A plasma cutting table needs an upper member across each end: two a table, 200 a year. It ties two corner legs, borders the top of the fume enclosure and holds up the ends of three bed tubes. Measure x from mid-width, depth inward from the legs' inner face, and height from the enclosure's top edge.

- Legs: 9 mm holes at x ±767 and ±868, 39 and 65 up. Their inside corner, at x ±904, has an 8 mm radius.
- Panels below: 25 mm flanges with 5.5 mm holes at x ±127.5, ±427.5 and ±727.5, 15 deep, reached only from inside the enclosure.
- Tubes below: tops at height 0, 9 mm holes at x 0 and ±490, 48 deep. Under a full sheet they pull down with 1500 N, 37% of it at each outer tube.
- Side ledges at the same height fill each corner beyond x + depth = 918.

The member must bolt to upright leg faces and lie level over panels and tubes, so it is an angle: S235, 90 × 75 × 4 mm, folded from 4 mm sheet because no stock angle is rolled in this size, then sawn, drilled, tapped and powder coated. The program draws the heel square; a fold of 6 mm inside radius rounds its outer 10 mm, clear of every hole. The 90 mm side points up, which leaves the ledge's underside flat for the panels and tubes.

The outer tubes pull with 560 N each and the middle one with 380 N. The moment is 750 × 767 − 560 × 490 = 301 000 N mm; over 8230 mm³, at the middle tube's hole, that is 37 MPa.

The ends are mitred at 45°, because a square-cut ledge would run into the side ledges. At the heel the angle is 1790 mm long. Each end thus stops 9 mm short of the leg's side and clears the 8 mm bend radius.

The six panel holes are tapped M5, so the screws go in from below without nuts. Legs and tubes take M8 bolts in 9 mm holes.

CAD program (CadQuery, mm):

```python
"""End member."""

import cadquery as cq

SIDES = (-1, 1)
CLEAR = {3: 3.4, 4: 4.5, 5: 5.5, 6: 6.6, 8: 9, 10: 11}  # ISO 273 medium clearance holes
FRAME_W = 1820
HALF_W = FRAME_W / 2
BOLT_IN = (42, 143)  # bolt columns, from the leg's corner
BOLT_Z = (752, 778)
ANGLE_T = 4
MEMBER_L, MEMBER_H, MEMBER_LEDGE, MEMBER_Z = 1790, 90, 75, 713
BEARER_X = (-490, 0, 490)
BEARER_BOLT_IN = 48
PANEL_PITCH = 855
PANEL_SCREWS, PANEL_SCREW_IN = (-300, 0, 300), 15
WALL_SCREWS = [s * PANEL_PITCH / 2 + x for s in SIDES for x in PANEL_SCREWS]


def angle_bar(length, ledge, high):
    """An angle along x with its heel on the axis, the ledge toward +y and the upright up."""
    t = ANGLE_T
    return (
        cq.Workplane("YZ")
        .polyline([(0, 0), (ledge, 0), (ledge, t), (t, t), (t, high), (0, high)])
        .close()
        .extrude(length / 2, both=True)
    )


def upper_member(half_span):
    """An angle with a mitred ledge, four bolts at each end and tapped holes for two panels."""
    end = MEMBER_L / 2
    mitred = (
        cq.Workplane("XY")
        .polyline([(-end, 0), (end, 0), (end - MEMBER_LEDGE, MEMBER_LEDGE), (MEMBER_LEDGE - end, MEMBER_LEDGE)])
        .close()
        .extrude(MEMBER_H)
    )
    bolts = [(s * (half_span - u), z - MEMBER_Z) for s in SIDES for u in BOLT_IN for z in BOLT_Z]
    return (
        angle_bar(MEMBER_L, MEMBER_LEDGE, MEMBER_H)
        .intersect(mitred)
        .copyWorkplane(cq.Workplane("XZ"))
        .pushPoints(bolts)
        .circle(CLEAR[8] / 2)
        .cutBlind(-ANGLE_T)
        .copyWorkplane(cq.Workplane("XY"))
        .pushPoints([(x, PANEL_SCREW_IN) for x in WALL_SCREWS])
        .circle(5 / 2)
        .cutBlind(ANGLE_T)
    )


result = (
    upper_member(HALF_W)
    .copyWorkplane(cq.Workplane("XY"))
    .pushPoints([(x, BEARER_BOLT_IN) for x in BEARER_X])
    .circle(CLEAR[8] / 2)
    .cutBlind(ANGLE_T)
)
```
